- Closes and insulates an end of a torch neck, where a dead steel jacket stops short of live metal. One design must serve both ends: 4,000 a year.
- Datum: the collar's outer face; depths run inward.
- Jacket: 20 mm outside, 18 mm bore, ending at 4.5 mm depth.
- Insulating braid on the live tube: 17.6 mm across, ending at 2 mm depth.
- Rear end: a live 17 mm barrel starts at 1.5 mm depth and runs outward. The collar must pass over it.
- Front end: a live 16 mm tube ends at the datum.
- Neighbours outside hold the collar in: the torch body 0.5 mm away at the rear, an insulator 0.2 mm away at the front.
- Nothing may exceed 27 mm across.
- About 200 °C at the front end; spatter nearby.

At 200 °C and next to live metal, PTFE is a safe choice. It does not melt-flow into an injection mould, so the collar is turned from rod, with all three bores cut in one chucking.

The bores follow the steps of the neck. A 19.9 mm bore grips the jacket over about 4 mm with 0.1 mm of press. An 18.2 mm bore clears the braid and overlaps its end. The path inside from jacket to live metal stays about 3 mm, but is shielded from spatter and metal dust. A 17.1 mm lip, 1.5 mm thick, just passes the barrel; the same lip clears the 16 mm tube in front.

PTFE grows about 10⁻⁴ per kelvin more than steel, so 0.1 mm of press is gone after some 50 K. From then on the neighbours keep the collar in place. The outside is 24 mm, a 2 mm wall over the jacket, with its edges broken by 0.6 mm.

The part in CadQuery (millimetres):

```python
"""Collar. A stepped cup over the ends of jacket and insulating tube. Z points away from the jacket, from the outer face."""

import cadquery as cq

EDGE = 0.3
SLIP = 0.1
JACKET_D = 20
JACKET_WALL = 1  # precision tube, its bore within 0.08
JACKET_BORE = JACKET_D - 2 * JACKET_WALL
COLLAR_D, COLLAR_L, COLLAR_EDGE = 24, 9, 0.6
COLLAR_LIP, COLLAR_PRESS = 1.5, 0.1
JACKET_SETBACK = 4.5  # from a collar's outer face to the jacket's end
BARREL_D = 17
COLLAR_BORES = [(JACKET_D - COLLAR_PRESS, -COLLAR_L, -JACKET_SETBACK), (JACKET_BORE + 2 * SLIP, -JACKET_SETBACK, -COLLAR_LIP), (BARREL_D + SLIP, -COLLAR_LIP, 0)]

cup = (
    cq.Workplane("XY", origin=(0, 0, -COLLAR_L))
    .circle(COLLAR_D / 2)
    .extrude(COLLAR_L)
    .faces("|Z")
    .edges()
    .chamfer(COLLAR_EDGE)
)
for d, mouth, floor in COLLAR_BORES:
    cup = cup.cut(cq.Workplane("XY", origin=(0, 0, mouth)).circle(d / 2).extrude(floor - mouth))

# the inner rims of the end faces and the steps
rims = [e for face in cup.faces("|Z").vals() for wire in face.innerWires() for e in wire.Edges()]
cup = cup.newObject(rims).chamfer(EDGE)

result = cup
```
